Function: passes a spring's push to a sliding blade in a pocket cigar cutter, and stops the blade at the end of its stroke. Four per cutter, 200,000 a year.

Interfaces, with heights from the blade's outer face:
- The blade is hardened steel, 0.8 mm thick, with a 2 mm hole countersunk at 90 degrees to 2.9 mm on its far side. Another blade slides over that side, so nothing may stand out there. The joint is permanent.
- A 2 mm pin runs parallel to the stroke at height 2.39 mm, right through the part. The blade is guided elsewhere, with 0.1 mm of side play.
- The channel around it is 3.9 mm wide at the blade and 3.6 mm at its roof, at height 4.5 mm.
- A 3.4 mm coil spring pushes on one end with up to 3.8 N.
- The other end hits a polyurethane tube, 4 mm outside, at up to 90 N.

The surroundings are damp.

The blade is hard, so the lug has to be the soft partner in the joint. I make it of stainless 304, metal injection moulded and left soft, with its own rivet shank. The rivet fills the countersink and ends 0.1 mm below the sliding face. The model shows the lug as moulded, with a straight shank, since a ready-made 2.7 mm head would not pass through the 2 mm hole. The shank is 1.95 mm across and 0.88 mm long, which holds just the metal that fills the hole and the countersink: 2.63 mm³ / 2.99 mm² = 0.88 mm. Riveting swells it to the hole's 2 mm.

The 90 N blow shears the shank at 90 / 3.14 = 29 MPa. It also tips the lug: 90 N at 2.39 mm height, against half of the 4 mm sole, pulls on the rivet with about 108 N, or 34 MPa. Both are low for 304.

The body is 3.5 mm wide and 4.2 mm high, with 1.5 mm radii at the top to keep clear of the narrowing channel. The bore is 2.3 mm, 0.15 mm clear all round the pin. That is more than the blade's side play, so the blade's own guide does the guiding.

The mould parts across the bore, so the shape needs no undercut.

The model, in CadQuery:

```python
"""Spring lug, drawn as moulded, before it is riveted to a blade. The opening spring pushes on one end, and the other meets the buffer.

The origin lies on the bore's axis, 2.39 mm above the blade's outer face, halfway along the lug.
blade_z and pin_z are heights over the plane between the two blades.
"""

import cadquery as cq

blade_t = 0.8
blade_play = 0.04
blade_z = blade_play / 4
pin_z = 3.2
lug_w, lug_l, lug_top, lug_bore = 3.5, 4, 1.8, 2.3
shank_d, shank_l = 1.95, 0.88  # riveted, it fills the blade's hole and countersink to 0.1 below the shear face


def lug_body():
    """Its bore lies along z; its sole, which stands on the blade, faces -y."""
    sole = blade_z + blade_t - pin_z
    return (
        cq.Workplane("XY", origin=(0, sole, 0))
        .box(lug_w, lug_top - sole, lug_l, centered=(True, False, True))
        .edges("|Z and <Y")
        .fillet(0.2)
        .edges("|Z and >Y")
        .fillet(1.5)
        .faces(">Z")
        .workplane(origin=(0, 0, 0))
        .hole(lug_bore)
    )


result = (
    lug_body()
    .faces("<Y")
    .workplane(origin=(0, 0, 0))
    .circle(shank_d / 2)
    .extrude(shank_l)
)
```
